- Holds eight contacts in a servo motor's socket. Origin: socket's middle, on the housing; z up, in mm.
- Phase pins at (-7.5, 1.8), (-4.4, -1.8), (-1.3, 1.8), earth at (1.8, -1.8): pin 1.5, collar 2.7, barrel 2.1. Signals at x 6 and 8.3, y ±1.5: pin 1, collar 1.9, barrel 1.5. All have collars from z 0.1 to 0.9, tips at 5.7 (earth 7.2) and solder cups from -4.5 to -1.5 or less.
- Creepage: 2.6 between phases, 5.5 from phase to signal.
- Metal shell: recess 23.6 x 13.6 up to z 1.4, with a 2.4 wide rib at x = -5 on the +y side, from y = 6 outward; above it an opening of 22 x 12 to z 7.7.
- Below: rubber gasket with a 20 x 10 hole, then a window of 20.5 x 9.5.
- The plug's nose needs 19.5 x 9.5 clear above z 2; it is slotted at x = 4.1.
- 250 V, 95 °C, soldering heat, IP67; 10,000 a year.

The contacts must neither turn, slip nor leak when the plug is pushed on, so the insert is moulded round them. PBT with 30 % glass, in a flame-retardant grade, stands the heat and soldering.

The floor is 3.1 mm thick and buries all the collars. It stops 0.2 above the top of the deepest solder cups, so these stay free. A flange of 23.4 x 13.4 fills the shell's recess and presses on the gasket, so the shell traps it with no screws. A notch over the rib lets it in one way only.

Above the floor a wall of about 1 mm surrounds the pins to z 7.2, level with the longest tip. A 0.9 mm barrier at x = 4.1 parts power from signals and goes on below, between the solder cups. There it swells to a 1.8 mm boss, where the gate feeds the thick floor and its mark does no harm.

The part in CadQuery (millimetres):

```python
"""Connector insert."""

import cadquery as cq

DRAFT = 1
CORE_DRAFT = 2
EDGE = 0.3
BASE_T = 1.4
SHELL = (26, 16, 4)
SHELL_WALL = 2
INSERT_PLAY = 0.1
INSERT_LEDGE = 0.8
INSERT_KEY_AT, INSERT_KEY_W = -5, 2.4  # a rib across the shell's ledge lets the insert in one way only
INSERT_FLOOR = 1.8
INSERT_WALL = 0.9
INSERT_TOP, INSERT_SKIRT, SKIRT = 7.2, 1.3, (19.4, 7.6, 1)
BARRIER_AT = 4.1
GATE_BOSS_D = 1.8  # in the lower barrier; the gate's vestige stands on its end, free inside the housing
POWER_PINS = [(-7.5, 1.8), (-4.4, -1.8), (-1.3, 1.8)]  # U, V, W
EARTH_PIN = (1.8, -1.8)
SIGNAL_PINS = [(6, 1.5), (8.3, 1.5), (6, -1.5), (8.3, -1.5)]  # 5 V, 0 V, data A, data B
PIN_TIP, EARTH_TIP = 5.7, 7.2  # earth makes first and breaks last
POWER_CONTACT = (PIN_TIP, 1.5, 2.7, 2.1, 1.3, 3)  # tip, pin, collar, barrel, solder cup and its depth
EARTH_CONTACT = (EARTH_TIP, *POWER_CONTACT[1:])
SIGNAL_CONTACT = (PIN_TIP, 1, 1.9, 1.5, 0.9, 2)
PIN_TAIL, COLLAR_AT, COLLAR_T = -4.5, 0.1, 0.8


def rounded(size, inset=0):
    length, width, corner = size
    return cq.Sketch().rect(length - 2 * inset, width - 2 * inset).vertices().fillet(corner - inset)


def insert_key(play=0):
    return (
        cq.Workplane("XY", origin=(INSERT_KEY_AT, SHELL[1] / 2 - SHELL_WALL - play, 0))
        .box(INSERT_KEY_W + 2 * play, SHELL_WALL, BASE_T, centered=(True, False, False))
    )


def contact_outline(tip, pin, collar, barrel, cup, depth):
    top = COLLAR_AT + COLLAR_T
    return [(0, tip), (pin / 4, tip), (pin / 2, tip - pin / 2), (pin / 2, top), (collar / 2, top), (collar / 2, COLLAR_AT), (barrel / 2, COLLAR_AT),
            (barrel / 2, PIN_TAIL), (cup / 2, PIN_TAIL), (cup / 2, PIN_TAIL + depth), (0, PIN_TAIL + depth)]


def contact(*size):
    return cq.Workplane("XZ").polyline(contact_outline(*size)).close().revolve(360, (0, 0), (0, 1))


CONTACT_PLACES = [(POWER_CONTACT, POWER_PINS), (EARTH_CONTACT, [EARTH_PIN]), (SIGNAL_CONTACT, SIGNAL_PINS)]


def insert_body():
    wall = SHELL_WALL + INSERT_PLAY
    ledge = (
        cq.Workplane("XY")
        .placeSketch(rounded(SHELL, wall - INSERT_LEDGE))
        .extrude(BASE_T, taper=CORE_DRAFT)
        .cut(insert_key(INSERT_PLAY))
    )
    upper = (
        cq.Workplane("XY", origin=(0, 0, BASE_T))
        .placeSketch(rounded(SHELL, wall))
        .extrude(INSERT_TOP - BASE_T, taper=DRAFT / 2)
    )
    cavity = (
        cq.Workplane("XY", origin=(0, 0, INSERT_FLOOR))
        .placeSketch(rounded(SHELL, wall + INSERT_WALL + INSERT_PLAY))
        .extrude(INSERT_TOP - INSERT_FLOOR, taper=-DRAFT / 2)
    )
    # barrier between power and signals
    barrier = (
        cq.Workplane("XY", origin=(BARRIER_AT, 0, INSERT_FLOOR))
        .rect(INSERT_WALL, SHELL[1] - 2 * wall - INSERT_WALL)
        .extrude(INSERT_TOP - INSERT_FLOOR, taper=DRAFT / 2)
    )
    skirt = cq.Workplane("XY").placeSketch(rounded(SKIRT)).extrude(-INSERT_SKIRT, taper=DRAFT)
    # the barrier goes on between the solder cups
    below = cq.Workplane("XY", origin=(BARRIER_AT, 0, -INSERT_SKIRT))
    lower_barrier = (
        below.rect(INSERT_WALL, SKIRT[1] - 2 * EDGE)
        .extrude(PIN_TAIL + INSERT_SKIRT, taper=DRAFT / 2)
    )
    gate_boss = below.circle(GATE_BOSS_D / 2).extrude(PIN_TAIL + INSERT_SKIRT, taper=DRAFT / 2)
    return (
        ledge.union(upper)
        .cut(cavity)
        .union(barrier)
        .union(skirt)
        .union(lower_barrier.union(gate_boss))
    )


result = insert_body()
for size, places in CONTACT_PLACES:
    piece = contact(*size).val()
    result = result.cut(cq.Workplane("XY").pushPoints(places).eachpoint(lambda loc: piece.moved(loc)))
```
